This part hangs on six screws under a fixed upper jaw and squeezes a paddle's steel tube against it. Heights are from the gripped tube's axis, lengths from the middle pair of screws.

- Tube 95.25 mm in diameter. The grip must hold an overhang of 560 N m.
- Screws: M8 x 80, fully threaded, at 0 and ±128.6 mm, 58 mm each side. Heads seat 58.2 mm up; 3.1 kN each.
- The upper jaw's underside is 26.8 mm up.
- Eased screws must free the tube by 2 mm at every tilt, and stay engaged.
- Below is a slide with its face 60.5 mm down and a pocket 108 mm wide, its floor 68.85 mm down. The pocket ends 145 mm back.
- Both jaws tilt about an axis 155.6 mm forward, up to 1.78° tail-down.
- The tube must stop short of a 16 mm rod, 155.6 mm back.
- Side walls 152 mm apart.
- Tube changes are frequent; clean-room air. 60 a year.

All the screw force should reach the tube, so the jaws must not meet: the rims stop 23 mm below the upper jaw. Two 45° faces take the tube. Six screws give 19 kN, and over 0.30 m one end would start to unload at 19 x 0.30/6 = 0.95 kN m, well above 0.56.

The section is an open channel, 128 mm wide, milled from 6061-T6 bar and anodised. Its 86.4 mm keel drops into the slide's pocket. The M8 threads are 22 mm long to stand repeated tube changes, and 13.8 mm stays engaged with the jaw fully open. Below them the holes widen to 8.5 mm for the screws' ends.

A 6 mm pin pressed into the floor stops the tube about 15 mm short of the rod.

Release sets the keel's depth. With the jaws level the jaw drops 11.6 mm. Tail-down, its rear end is already 298 x tan 1.78° = 9.3 mm lower, which leaves 2.3 mm against the 2 mm asked. So the keel is 10.9 mm deep: at 11.9 mm it would free the tube by only 1.3 mm there. The floor is 6.9 mm thick.

The model, in FreeCAD:

```python
"""Lower jaw. z = 0 is the top of the rims, 3.65 mm above the gripped tube's axis; x runs forward from the middle pair of screws."""

import FreeCAD as App
import Part
from FreeCAD import Vector

M8 = 8
PIN_TIGHT = 0.02
HOUSE_L = 342.9
LOWER_L, LOWER_W, LOWER_H, CHANNEL_W, KEEL_W, KEEL_H = 314.3, 128, 60.9, 100.6, 86.4, 10.9  # a deeper keel frees the tube too little when tail-down
LEDGE_DEPTH, FLOOR_W, FLOOR_DEPTH, LOWER_VEE = 35, 54, 54, 9
CLAMP_X, CLAMP_Y = 128.6, 58
CLAMP_THREAD = 22
CLAMP_RELIEF = 8.5
STOP_X, STOP_Y, STOP_D = -136, -20, 6  # a pin stops the holder short of the tilt rod


def mirrored(half):
    """A whole outline from its right half."""
    return half + [(-u, v) for u, v in reversed(half)]


def on(z, places):
    return [Vector(x, y, z) for x, y in places]


CLAMP_HOLES = [(x, y) for y in (-CLAMP_Y, CLAMP_Y) for x in (-CLAMP_X, 0, CLAMP_X)]
LOWER_SECTION = mirrored([
    (KEEL_W / 2, -LOWER_H), (KEEL_W / 2, KEEL_H - LOWER_H), (LOWER_W / 2, KEEL_H - LOWER_H), (LOWER_W / 2, 0), (CHANNEL_W / 2, 0),
    (CHANNEL_W / 2, -LEDGE_DEPTH), (FLOOR_W / 2 + LOWER_VEE, -LEDGE_DEPTH), (FLOOR_W / 2, -LEDGE_DEPTH - LOWER_VEE), (FLOOR_W / 2, -FLOOR_DEPTH)])

points = [Vector(HOUSE_L / 2, y, z) for y, z in LOWER_SECTION]
jaw = Part.Face(Part.makePolygon(points + points[:1])).extrude(Vector(-LOWER_L, 0, 0))
for p in on(KEEL_H - LOWER_H, CLAMP_HOLES):
    jaw = jaw.cut(Part.makeCylinder(CLAMP_RELIEF / 2, LOWER_H - KEEL_H - CLAMP_THREAD, p))
    jaw = jaw.cut(Part.makeCylinder(M8 / 2, LOWER_H, p))
jaw = jaw.cut(Part.makeCylinder((STOP_D - PIN_TIGHT) / 2, LOWER_H, Vector(STOP_X, STOP_Y, -LOWER_H)))

result = jaw
Part.show(result)
```
